- Upper floor for the electronics in a closed robot body; 200 a year.
- Datum: body centre, y forward. Rests on four M3 posts at x = ±93, y = ±72.
- Room: 211 mm between the side walls, 300 mm lengthwise. Motors lie 1.5 mm below the post tops.
- Carries about 0.5 kg:
  - computer, holes 86 x 58 around (-38, 76)
  - controller, 66 x 76 around (-51, -76)
  - power board, 66 x 104 around (51, -62)
  - USB hub, two holes 48 apart at (52, 38)
  - converter, two holes 56 apart at (52, 76)
- The power board's battery socket and fuse hang below it near (45, -72) and (29, -70), and are reached from underneath.
- Cables come up at both sides and at the middle rear. Cooling air passes from above to a fan below.

With motors 1.5 mm below, a lip turned down would hit them, so the stiffening has to point up. I fold 1.5 mm 5052 into a shallow channel, 202 x 244 mm, with 11 mm lips along both sides. It leaves 4.5 mm to each wall for lowering it in.

The boards stand on pressed-in standoffs in 4.2 mm holes; these end flush below. The converter gets pressed nuts.

A tray this wide would block the air, so three windows open it under the computer, controller and power board. The last one, 60 x 76 mm, also lets the battery socket and fuse hang through to where a hand can reach them. Three 22 mm holes take grommets for the cables, one on each side and one at the middle rear.

It is laser-cut with two bends and left uncoated, since nobody sees it.

CAD program (build123d, mm):

```python
"""Tray."""

from build123d import *

THIN = 1.5
GROMMET_HOLE = 22
CLEAR = {2.5: 2.9, 3: 3.4, 4: 4.5, 5: 5.5, 6: 6.6}
CLINCH_HOLE = {3: 4.2, 4: 5.4}
TRAY_SIZE, TRAY_LIP, TRAY_POSTS = (202, 244), 11, (186, 144)
TRAY_GROMMETS, TRAY_WINDOWS = [(-68, -15), (83, 10), (0, -76)], [(-38, 72, 70, 46), (-51, -76, 50, 60), (51, -55, 60, 76)]
BOARD_MARGIN = 4
CONTROLLER_SIZE, CONTROLLER_AT, POWER_SIZE, POWER_AT = (74, 84), (-51, -76), (74, 112), (51, -62)
COMPUTER_AT = (-38, 76)
COMPUTER_SCREWS = (86, 58)
CONVERTER_AT = (52, 76)
CONVERTER_EARS = 56
HUB_AT = (52, 38)
HUB_SCREWS = 48
SIDES = (-1, 1)


def corners(size, at=(0, 0)):
    return [(at[0] + a * size[0] / 2, at[1] + b * size[1] / 2) for a in SIDES for b in SIDES]


def board_holes(size, at=(0, 0)):
    return corners([s - 2 * BOARD_MARGIN for s in size], at)


def beside(points, distance):
    """The open polyline that runs at this distance to the left of another."""
    p = [Vector(*q) for q in points]
    normals = [Vector(a.Y - b.Y, b.X - a.X).normalized() for a, b in zip(p, p[1:])]
    moved = [q + (a + b) * (distance / (1 + a.dot(b))) for q, a, b in zip(p, normals[:1] + normals, normals + normals[-1:])]
    return [(q.X, q.Y) for q in moved]


def bent_section(points, t):
    """Section of a sheet that lies to the left of a polyline, with its bends."""
    other = beside(points, t)
    with BuildSketch() as section:
        Polygon(*other, *points[::-1], align=None)
        for k in range(1, len(points) - 1):
            a, b, c = (Vector(*q) for q in points[k - 1:k + 2])
            outer, inner = (points[k], other[k]) if (b - a).cross(c - b).Z > 0 else (other[k], points[k])
            fillet(section.vertices().sort_by_distance((*outer, 0))[0], 2 * t)
            fillet(section.vertices().sort_by_distance((*inner, 0))[0], t)
    return section.sketch


HUB_STANDOFFS = [(HUB_AT[0] + s * HUB_SCREWS / 2, HUB_AT[1]) for s in SIDES]
TRAY_STANDOFFS = board_holes(CONTROLLER_SIZE, CONTROLLER_AT) + board_holes(POWER_SIZE, POWER_AT) + HUB_STANDOFFS
CONVERTER_NUTS = [(CONVERTER_AT[0] + s * CONVERTER_EARS / 2, CONVERTER_AT[1]) for s in SIDES]

x = TRAY_SIZE[0] / 2
with BuildPart() as tray:
    with BuildSketch(Plane.XZ):
        add(bent_section([(-x, TRAY_LIP), (-x, 0), (x, 0), (x, TRAY_LIP)], THIN))
    extrude(amount=TRAY_SIZE[1] / 2, both=True)
    fillet(tray.edges().filter_by(Axis.X).group_by(Axis.Z)[-1], 3)
    with BuildSketch():
        with Locations(*TRAY_STANDOFFS, *CONVERTER_NUTS, *corners(COMPUTER_SCREWS, COMPUTER_AT)):
            Circle(CLINCH_HOLE[3] / 2)
        with Locations(*corners(TRAY_POSTS)):
            Circle(CLEAR[3] / 2)
        with Locations(*TRAY_GROMMETS):
            Circle(GROMMET_HOLE / 2)
        for wx, wy, *size in TRAY_WINDOWS:
            with Locations((wx, wy)):
                RectangleRounded(*size, 6)
    extrude(amount=THIN, mode=Mode.SUBTRACT)

result = tray.part
```
